The shoulder joint of a robot must not turn past its working range if the controls fail. A steel pin on the moving arm, with a rubber sleeve of 28 mm outside diameter, circles the joint at a radius of 137 mm. Your part stands still and stops it at both ends.

Angles run from straight forward, upward positive. At the ends of the working range the pin's centre is at 153° and at 308°, having come over the top. It must be met 1° later each time. The pin gives way at 25 kN, and your part must not.

The part sits on the flange of the reducer's case: 232 mm in diameter, with twelve M10 case screws on a 212 mm circle, from 15° at 30° steps. A 190 mm round body rises inside it. The moving arm passes 30 mm above the flange. From a radius of 142 mm outward a boss on it comes down to 15 mm, and from 160 mm it comes lower still. 300 a year.

Both stops lie on the same unused arc, so one piece can serve both ends. It is a sector from 160° to 301°: the pin's 153° and 308°, less 1° and the 5.9° that half the sleeve takes up.

The flange has screws already. Five of the twelve lie under the sector, and longer ones hold it down, so no new holes are needed in the case. Friction alone doesn't hold it against the pin. The middle of the five screws lies 79 mm from the joint's axis, so they take the push as well as a turn. At the 301° end, which is the worse, the push is 25/5 = 5 kN each. The turn is 25 kN · 0.117 m = 2.9 kN m about their middle, and puts 2,900 · 0.095/0.0249 = 11 kN on the screw next to the ear. The two are nearly in line, and make about 16 kN. Tightened to 50 kN, at a friction of 0.15, a screw grips with only 7.5 kN. In a runaway the sector therefore slips by the play in its holes, up to 1 mm, until the screws bear. They are of class 12.9 and shear at about 40 kN, so they hold; renew them with the pin.

The pin runs outside the flange, so each end has an ear that rises to a radius of 148 mm. Behind its face the ear slopes back to the rim over 34° in a straight tangent, which puts plenty of metal behind the blow.

S355 plate of 12 mm leaves 3 mm under the boss that passes over the ears. The screws' heads, 10 mm high, leave 8 mm under the arm. It is laser-cut. The screw holes come close to the edges, so they are drilled.

The model, in build123d:

```python
"""J2 stop."""

import math
from collections import namedtuple
from build123d import *

RANGES = {"J1": (-170, 170), "J2": (-85, 120), "J3": (-150, 83), "J4": (-180, 180), "J5": (-135, 135), "J6": (-360, 360)}  # the controller's, from upright
OVERRUN = 1  # degrees from the ends of J1, J2 and J3 to their mechanical stops
CLEAR = {3: 3.4, 4: 4.5, 5: 5.5, 6: 6.6, 8: 9, 10: 11, 12: 13.5, 16: 17.5}
DRILL_POINT = 140
LEAD_IN = 0.5  # chamfer of bores, spigots and shaft ends
STOCK = 3  # machining stock on castings
Reducer = namedtuple("Reducer", "flange thick circle count screw pilot back body face output out_circle out_count out_screw bore")
J1 = Reducer(250, 20, 233, 12, 10, 215, 21, 205, 51, 176, 140, 8, 12, 64)
J2 = Reducer(232, 18, 212, 12, 10, 190, 12, 190, 52, 160, 124, 8, 12, 37)
J3 = Reducer(170, 15, 153, 12, 6, 136, 12, 136, 40, 112, 84, 6, 10, 31)
Stop = namedtuple("Stop", "unit radius angle pin socket free thick")  # angle: forward of the link's middle; thick: the sector that the pin meets
STOPS = {"J1": Stop(J1, 142, 0, 22, 40, 49, 0), "J2": Stop(J2, 137, 22, 22, 42, 54, 12), "J3": Stop(J3, 104, 0, 14, 26, 32, 10)}
STOP_EAR = 5
STOP_PAD = 3
WAYS = {"+X": ((1, 0, 0), (0, 1, 0)), "-X": ((-1, 0, 0), (0, -1, 0)), "+Y": ((0, 1, 0), (-1, 0, 0)), "-Y": ((0, -1, 0), (1, 0, 0)),
    "+Z": ((0, 0, 1), (1, 0, 0)), "-Z": ((0, 0, -1), (1, 0, 0))}


def facing(way, x=0, y=0, z=0):
    """The plane through a point that looks along an axis; on upright planes the second coordinate is z."""
    return Plane((x, y, z), WAYS[way][1], WAYS[way][0])


def polar(radius, angle):
    return radius * math.cos(math.radians(angle)), radius * math.sin(math.radians(angle))


def bolt_circle(d, count, start=None):
    return [polar(d / 2, (180 / count if start is None else start) + 360 * k / count) for k in range(count)]


def tangents(circles, inset=0):
    """The straight runs of an outline that wraps anticlockwise round circles (x, y, r); a negative r is a hollow."""
    runs = []
    for (x0, y0, r0), (x1, y1, r1) in zip(circles, circles[1:] + circles[:1]):
        a = math.atan2(y1 - y0, x1 - x0) - math.acos((r0 - r1) / math.hypot(x1 - x0, y1 - y0))
        runs.append(((x0 + (r0 - inset) * math.cos(a), y0 + (r0 - inset) * math.sin(a)), (x1 + (r1 - inset) * math.cos(a), y1 + (r1 - inset) * math.sin(a)), a))
    return runs


def outline(circles, inset=0):
    if len(circles) == 1:
        return Face(Wire.make_circle(circles[0][2] - inset, Plane((*circles[0][:2], 0))))
    runs, edges = tangents(circles, inset), []
    for (x, y, r), (_, start, a), (end, on, b) in zip(circles, runs[-1:] + runs, runs):
        middle = a + ((b - a) % math.tau if r > 0 else -((a - b) % math.tau)) / 2
        if r:
            edges.append(Edge.make_three_point_arc(start, (x + (r - inset) * math.cos(middle), y + (r - inset) * math.sin(middle)), end))
        edges.append(Edge.make_line(end, on))
    return Face(Wire(edges))


def prism(on, circles, low, high, inset=0):
    return Solid.extrude(on.offset(low) * outline(circles, inset), on.z_dir * (high - low))


def spun(on, points):
    """A profile (r, z), or (r, z, corner radius), revolved about the plane's normal."""
    face = Face(Wire.make_polygon([(p[0], 0, p[1]) for p in points]))
    for r, z, radius in (p for p in points if len(p) == 3):
        face = face.fillet_2d(radius, [face.vertices().sort_by_distance((r, 0, z))[0]])
    return on * Solid.revolve(face, 360, Axis.Z)


def rod(on, d, low, high, at=(0, 0)):
    return on * Solid.make_cylinder(d / 2, high - low, Plane((*at, low)))


def block(x0, x1, y0, y1, z0, z1):
    return Solid.make_box(x1 - x0, y1 - y0, z1 - z0, Plane((x0, y0, z0)))


def cut(*tools):
    add(list(tools), mode=Mode.SUBTRACT)


Seat = namedtuple("Seat", "name on d depth cored rise fit", defaults=(0, 0, False))
Flat = namedtuple("Flat", "name on circles rise island", defaults=(STOCK + 2, 0))  # island: a square in the middle that is left standing
Holes = namedtuple("Holes", "name on points d depth tap thread ream rise fine point", defaults=(0, 0, False, 0, False, DRILL_POINT))
SpotFaces = namedtuple("SpotFaces", "name on points d rise")


def drilled(name, on, points, size, depth, rise=0):
    return Holes(name, on, points, CLEAR[size], depth, rise=rise)


def swept(f):
    """What the cutters take away for a feature."""
    if isinstance(f, Flat):
        layer, half = prism(f.on, f.circles, 0, f.rise), f.island / 2
        return [layer.cut(f.on * block(-half, half, -half, half, 0, f.rise)) if half else layer]
    if isinstance(f, SpotFaces):
        return [rod(f.on, f.d, 0, f.rise, p) for p in f.points]
    r = f.d / 2
    if isinstance(f, Seat):
        mouth = [(r, -LEAD_IN), (r + LEAD_IN, 0), (0, 0)] if f.fit else [(r, f.rise), (0, f.rise)]
        return [spun(f.on, [(0, -f.depth), (r, -f.depth), *mouth])]
    point = r / math.tan(math.radians(f.point / 2))
    mouth = [(r, -f.thread), (f.tap / 2, -f.thread), (f.tap / 2, f.rise)] if f.tap else [(r, f.rise)]
    hole = spun(Plane.XY, [(0, -f.depth - point), (r, -f.depth), *mouth, (0, f.rise)])
    return [f.on.location * Pos(*p) * hole for p in f.points]


def machine(features):
    for feature in features:
        cut(*swept(feature))


Sheet = namedtuple("Sheet", "thickness circles holes windows bends", defaults=((), (), ()))  # holes (x, y, d); bends (x, angle, radius)


def blank(sheet):
    with BuildPart() as flat:
        with BuildSketch():
            add(outline(sheet.circles))
            for x, y, d in sheet.holes:
                with Locations((x, y)):
                    Circle(d / 2, mode=Mode.SUBTRACT)
            for window in sheet.windows:
                cut(outline(window))
        extrude(amount=sheet.thickness)
    return flat.part.solid()


def k_factor(sheet, radius):
    return 0.38 if radius <= sheet.thickness else 0.43


def allowance(thickness, angle, radius):
    return math.radians(angle) * (radius + k_factor(Sheet(thickness, ()), radius) * thickness)


def past_bend(sheet, x, angle, radius):
    """Where the flat beyond a bend goes."""
    half, axis_z = allowance(sheet.thickness, angle, radius) / 2, sheet.thickness + radius
    return Pos(x - half, 0, axis_z) * Rot(0, -angle, 0) * Pos(-x - half, 0, -axis_z)


def top_of(sheet):
    return facing("+Z", z=sheet.thickness)


def stop_ears(axis):
    """The angles of the faces of a sector's two ears, on the reducer's case."""
    stop, (low, high) = STOPS[axis], RANGES[axis]
    past = OVERRUN + math.degrees(math.asin((stop.pin / 2 + STOP_PAD) / stop.radius))
    start, end = (90 - low, 450 - high) if axis == "J2" else (high - 90, low + 270)
    return start - stop.angle + past, end - stop.angle - past


def case_points(axis, under_stop):
    unit, (start, end) = STOPS[axis].unit, stop_ears(axis)
    return [(x, y) for x, y in bolt_circle(unit.circle, unit.count) if (start < math.degrees(math.atan2(y, x)) % 360 < end) == under_stop]


def stop_sheet(axis):
    stop, (start, end) = STOPS[axis], stop_ears(axis)
    inside, tip = stop.unit.body / 2 + 1, stop.radius + stop.pin / 2 - STOP_EAR
    corner = lambda r, face, way: (*polar(r, face + way * math.degrees(math.asin(STOP_EAR / r))), STOP_EAR)
    return Sheet(stop.thick, [corner(tip, start, 1), (0, 0, stop.unit.flange / 2 + 7), corner(tip, end, -1),
        corner(inside + STOP_EAR + 1, end, -1), (0, 0, -inside), corner(inside + STOP_EAR + 1, start, 1)])


def stop_cuts(axis):
    return [drilled("case screws", top_of(stop_sheet(axis)), case_points(axis, True), STOPS[axis].unit.screw, STOPS[axis].thick + 1)]


sheet = stop_sheet("J2")
features = stop_cuts("J2")

flat, place, start, legs = blank(sheet), Location(), -9000, []
for x, angle, radius in sheet.bends:
    half = allowance(sheet.thickness, angle, radius) / 2
    leg = flat & block(start, x - half, -9000, 9000, -1, 50)
    legs += [place * s for s in [*leg.solids(),
        *[Solid.revolve(end, angle, Axis((x - half, 0, sheet.thickness + radius), (0, -1, 0))) for end in leg.faces().group_by(Axis.X)[-1]]]]
    place, start = place * past_bend(sheet, x, angle, radius), x + half
with BuildPart() as piece:
    add(legs + [place * s for s in (flat & block(start, 9000, -9000, 9000, -1, 50)).solids()])
    machine(features)

result = piece.part
```
